- Holds the winding of a meter's moving coil and brakes its swing, so that the needle settles within 2 seconds.
- The winding: 150 turns of 0.08 mm copper wire, about 0.095 mm over the enamel.
- Inside it stands a fixed core, an alnico magnet between two steel pole shoes, 11.7 mm across and 8 mm high. Outside is a fixed ring of 15.8 mm bore. The coil turns about their common axis.
- A knock may shift the coil 0.25 mm sideways or 0.3 mm endways; it must not touch iron.
- Plastic end pieces straddle the two ends that cross the axis, with 3.1 mm between their cheeks.
- The wire must not short to it.
- 30,000 a year, -20 to 60 °C.

A closed metal turn brakes itself: as it swings, the field drives a current round it. So the former is one loop of aluminium 3003, 0.2 mm thick and 3 mm wide. Its resistance is about 0.042 µΩ m x 43 mm / 0.6 mm² = 3 milliohms. The settling time is still to be tested.

Outside it measures 13 x 10 mm with 1.2 mm corners. That leaves 0.41 mm to the core at the corners, and 0.64 mm from the wound coil to the ring.

Lips on the four straight sides make a channel 2.6 x 0.6 mm, which the wire fills to 68%. They stop short of the corners, with round reliefs, so each is a plain bend and no edge is stretched.

It is blanked from strip, wrapped round a mandrel and butt-welded in the middle of one end. Anodising, done last, insulates it from the wire.

CAD program (FreeCAD, mm):

```python
"""Former."""

import math

import FreeCAD as App
import Part
from FreeCAD import Vector

FORMER_L, FORMER_H, FORMER_WALL, FORMER_R = 13, 10, 0.2, 1.2
COIL_W, COIL_T = 2.6, 0.6  # 150 turns fill two thirds of it, and give 2.5 uN m at 1 mA with the gap's 0.18 T trimmed to 0.15
FORMER_W = COIL_W + 2 * FORMER_WALL
LIP_BEND, LIP_RELIEF = 0.2, 0.5
LIP_ROOT = COIL_W / 2 - LIP_BEND


def strip(width):
    """A lip's strip, bent up in XZ from its root."""
    bend_top = FORMER_WALL + LIP_BEND
    tip = FORMER_WALL + COIL_T
    y = -width / 2

    def bend(radius):
        """A quarter circle from the root up to the upright part."""
        mid = radius * math.sqrt(0.5)
        return Part.Arc(
            Vector(LIP_ROOT, y, bend_top - radius),
            Vector(LIP_ROOT + mid, y, bend_top - mid),
            Vector(LIP_ROOT + radius, y, bend_top),
        ).toShape()

    upright = Part.makePolygon([
        Vector(FORMER_W / 2, y, bend_top),
        Vector(FORMER_W / 2, y, tip),
        Vector(COIL_W / 2, y, tip),
        Vector(COIL_W / 2, y, bend_top),
    ])
    root = Part.makeLine(Vector(LIP_ROOT, y, FORMER_WALL), Vector(LIP_ROOT, y, 0))
    profile = Part.Wire([bend(LIP_BEND + FORMER_WALL), *upright.Edges, bend(LIP_BEND), root])
    return Part.Face(profile).extrude(Vector(0, width, 0))


def lip_notch(lip):
    """The room for a lip of this length in the former's edge, with a round-ended relief at each end."""
    end = lip / 2 + LIP_RELIEF
    middle = (lip + LIP_RELIEF) / 2
    outside = Part.makePolygon([
        Vector(LIP_ROOT, -end, 0),
        Vector(FORMER_W, -end, 0),
        Vector(FORMER_W, end, 0),
        Vector(LIP_ROOT, end, 0),
    ])
    relief_1 = Part.Arc(
        Vector(LIP_ROOT, end, 0),
        Vector(LIP_ROOT - LIP_RELIEF / 2, middle, 0),
        Vector(LIP_ROOT, lip / 2, 0),
    ).toShape()
    root = Part.makeLine(Vector(LIP_ROOT, lip / 2, 0), Vector(LIP_ROOT, -lip / 2, 0))
    relief_2 = Part.Arc(
        Vector(LIP_ROOT, -lip / 2, 0),
        Vector(LIP_ROOT - LIP_RELIEF / 2, -middle, 0),
        Vector(LIP_ROOT, -end, 0),
    ).toShape()
    profile = Part.Wire([*outside.Edges, relief_1, root, relief_2])
    return Part.Face(profile).extrude(Vector(0, 0, FORMER_WALL))


def rounded_box(length, height, radius):
    """A centred box as wide as the former, with its edges along X rounded."""
    box = Part.makeBox(FORMER_W, length, height, Vector(-FORMER_W / 2, -length / 2, -height / 2))
    return box.makeFillet(radius, [e for e in box.Edges if e.BoundBox.XLength > FORMER_W / 2])


# a shorted turn that damps the swing; its butt weld, in the middle of one end, is flush
bore = rounded_box(FORMER_L - 2 * FORMER_WALL, FORMER_H - 2 * FORMER_WALL, FORMER_R - FORMER_WALL)
former = rounded_box(FORMER_L, FORMER_H, FORMER_R).cut(bore)

# Lips hold the winding; they stop short of the corners, so each is a plain bend
for n, (length, across) in enumerate(2 * [(FORMER_L, FORMER_H), (FORMER_H, FORMER_L)]):
    lip = length - 2 * (FORMER_R + LIP_RELIEF)
    for turn in (0, 180):
        notch, bent = (
            tool.rotated(Vector(0, 0, 0), Vector(0, 0, 1), turn)
            .translated(Vector(0, 0, across / 2 - FORMER_WALL))
            .rotated(Vector(0, 0, 0), Vector(1, 0, 0), 90 * n)
            for tool in (lip_notch(lip), strip(lip))
        )
        former = former.cut(notch).fuse(bent)

result = former.removeSplitter()
Part.show(result)
```
